Each end of a ball screw's nut needs a cover that holds a plastic wiper in place and closes the pockets behind it.

Measured from the nut's end face, the wiper is a sleeve 64.7 mm in diameter and 10 mm long, with a rim 78 mm in diameter and 3 mm thick against the face. The rim must not be squeezed. The face is 82 mm in diameter at the nut's plain end; at the other end it is the flange's, 118 mm in diameter with two flats 92 mm apart. It has four M3 holes with 7 mm of thread at 36.5 mm radius, at 55, 125, 235 and 305 degrees. The wiper's rim is notched there. Use stock M3x16 countersunk screws.

The nut is pushed through an 82 H7 housing bore with the cover on, and nothing may stand out more than 12 mm from the face. The only load is the wiper's slight drag. Grease and coolant mist are present. Two go on each nut, so 200 a year.

The cover is a plain round piece under little load, so it is C45, turned from hollow bar and then drilled.

Its outside is 81.4 mm, which passes freely through the housing's bore. The 65 mm bore leaves 0.15 mm round the wiper's sleeve. On the nut's side a recess, 78.3 mm in diameter and 3.1 mm deep, takes the rim with 0.1 mm to spare. The screws therefore clamp steel on steel, on the narrow land outside the recess, and the plastic floats.

At 10 mm thick the ring ends flush with the sleeve. The 16 mm screws then reach 6 mm into the 7 mm of thread and don't bottom. The screw heads are countersunk flush. They fit between bore and outside with 0.6 mm left at the bore, so the screw circle could hardly be smaller.

CAD program (build123d, mm):

```python
"""End ring."""

from build123d import *

RING_D, RING_L, RING_BORE, RING_EDGE = 81.4, 10, 65, 0.2  # the end ring passes freely through the housing's bore
WIPER_PLAY, RIM_D, RIM_T = 0.15, 78, 3  # the rim lies under the end ring
RECESS_D, RECESS = RIM_D + 2 * WIPER_PLAY, RIM_T + 0.1  # the rim floats in it, so the ring seats on steel
RING_SCREW_R, RING_SCREW_ANGLES = 36.5, (55, 125, 235, 305)
M3_HEAD = 6.72
M3_CLEAR = 3.4
RING_SCREWS = [Rot(0, 0, a) * Pos(RING_SCREW_R, 0) for a in RING_SCREW_ANGLES]
UP = (Align.CENTER, Align.CENTER, Align.MIN)

with BuildPart() as ring:
    Cylinder(RING_D / 2, RING_L, align=UP)
    chamfer(ring.edges().sort_by(Axis.Z)[-1], RING_EDGE)
    Hole(RING_BORE / 2)
    Cylinder(RECESS_D / 2, RECESS, align=UP, mode=Mode.SUBTRACT)
    with Locations([Pos(0, 0, RING_L) * place for place in RING_SCREWS]):
        CounterSinkHole(M3_CLEAR / 2, M3_HEAD / 2, counter_sink_angle=90)

result = ring.part
```
